A drone's rotors hang on a 58 mm aluminium tube that enters each end of its body. This part holds the tube's inner end, 52 mm behind a second support, and passes up to 470 N across the tube, and part of a 55 N m twist, into the thin body panels. From the tube's axis, the panels' inner faces lie 55.5 mm to each side and 38.5 mm above and below, with the corners cut 8.1 mm at 45 degrees. They are held by M2.5 x 6 screws through 1.5 mm: at 0 and ±25 mm height in the sides, at ±38 mm across in the top and bottom, and in the middle of each corner. The tube has a 2.05 mm hole at its lowest point for a 2 x 12 mm dowel. Two 5.5 mm power leads pass 40 mm to one side, 8 mm above and below the axis. 400 a year.

The tube's load has to spread to fourteen small screws, about 34 N each from the cross load and as much again from half the twist. A ring joined to an outer rim by spokes does that with little metal, and I mill it from 6061-T6, 5 mm thick.

The rim is 4.5 mm deep, which gives each screw 4.5 mm of thread, all that a 6 mm screw has left after the panel. The 58.3 mm bore takes drawn tube with room for adhesive, and a 0.5 mm chamfer on the entry side guides it in. The ring round it is 2.35 mm thick.

Two spokes 7 mm wide at the sides, and solid webs about 20 mm wide above and below, join ring and rim. The lower web also holds the dowel, pressed up from below through rim and ring into the tube; it fixes the tube's roll and position while the adhesive sets. The four windows between them have 2.5 mm inside corners for the cutter, and let the power leads pass.

CAD program (CadQuery, mm):

```python
"""Spine bulkhead, drawn lying flat: the drone's up is +y, and the tube's axis is z."""

import math
import cadquery as cq

PITCH = {2.5: 0.45, 3: 0.5, 4: 0.7, 5: 0.8}
BODY_W = 114
BODY_H = 80
CORNER = 9
PLATE = 1.5
IN_X, IN_Z = BODY_W / 2 - PLATE, BODY_H / 2 - PLATE
BULKHEAD_T = 5
RIM = 4.5
HOOP = 2.5
SPOKE = 7
WINDOW_R = 2.5
WALL_SCREW_Z = 25
COVER_SCREW_X = 38
SHELL_THREAD = 5.5
SPINE_D = 58
SPINE_BORE = SPINE_D + 0.3
LEAD_IN = 0.5
SPINE_PIN = (2, 12)
PIN_PRESS = 0.02


def spot(at, out):
    """A place on a face, its z pointing out of the work."""
    return cq.Plane(at, (0, 0, 1), out)


def grid(x, y):
    return [(a * x / 2, b * y / 2) for a in (-1, 1) for b in (-1, 1)]


def holes(body, places, d, depth):
    for place in places:
        body = body.cut(cq.Workplane(place).circle(d / 2).extrude(-depth))
    return body


def tapped(body, places, d, depth):
    """Blind tapped holes, drilled two pitches deeper than the thread."""
    body = holes(body, places, d, depth)
    return holes(body, places, d - PITCH[d], depth + 2 * PITCH[d])


IN_CORNER = CORNER - PLATE * (2 - math.sqrt(2))
CORNER_TAPS = [spot((a * (IN_X - IN_CORNER / 2), b * (IN_Z - IN_CORNER / 2), 0), (a, b, 0)) for a, b in grid(2, 2)]
WALL_TAPS = [spot((a * IN_X, z, 0), (a, 0, 0)) for a in (-1, 1) for z in (-WALL_SCREW_Z, 0, WALL_SCREW_Z)]
SPINE_TAPS = CORNER_TAPS + WALL_TAPS + [spot((a * COVER_SCREW_X, b * IN_Z, 0), (0, b, 0)) for a, b in grid(2, 2)]
BULKHEAD_PIN = spot((0, -IN_Z, 0), (0, -1, 0))


def bulkhead_windows():
    """Four windows between the rim, the hoop and the spokes, each drawn as the path of a cutter's centre and widened by its radius."""
    inset = RIM + WINDOW_R
    x, y = IN_X - inset, IN_Z - inset
    corner = IN_CORNER - inset * (2 - math.sqrt(2))
    r = SPINE_D / 2 + HOOP + WINDOW_R
    low = SPOKE / 2 + WINDOW_R
    return (
        cq.Workplane("XY")
        .workplane(offset=-BULKHEAD_T / 2)
        .moveTo(math.sqrt(r**2 - low**2), low)
        .lineTo(x, low)
        .lineTo(x, y - corner)
        .lineTo(x - corner, y)
        .lineTo(math.sqrt(r**2 - y**2), y)
        .threePointArc((r * math.sqrt(0.5), r * math.sqrt(0.5)), (math.sqrt(r**2 - low**2), low))
        .close()
        .offset2D(WINDOW_R)
        .extrude(BULKHEAD_T)
        .mirror("YZ", union=True)
        .mirror("XZ", union=True)
    )


def bulkhead_blank():
    """The spine enters from +z."""
    blank = (
        cq.Workplane("XY")
        .box(2 * IN_X, 2 * IN_Z, BULKHEAD_T)
        .edges("|Z")
        .chamfer(IN_CORNER)
        .faces(">Z")
        .workplane(origin=(0, 0, 0))
        .hole(SPINE_BORE)
        # The chamfer at the mouth of the bore.
        .faces(">Z")
        .edges("%CIRCLE")
        .chamfer(LEAD_IN)
        .cut(bulkhead_windows())
    )
    return holes(blank, [BULKHEAD_PIN], SPINE_PIN[0] - PIN_PRESS, SPINE_PIN[1])


result = tapped(bulkhead_blank(), SPINE_TAPS, 2.5, SHELL_THREAD)
```
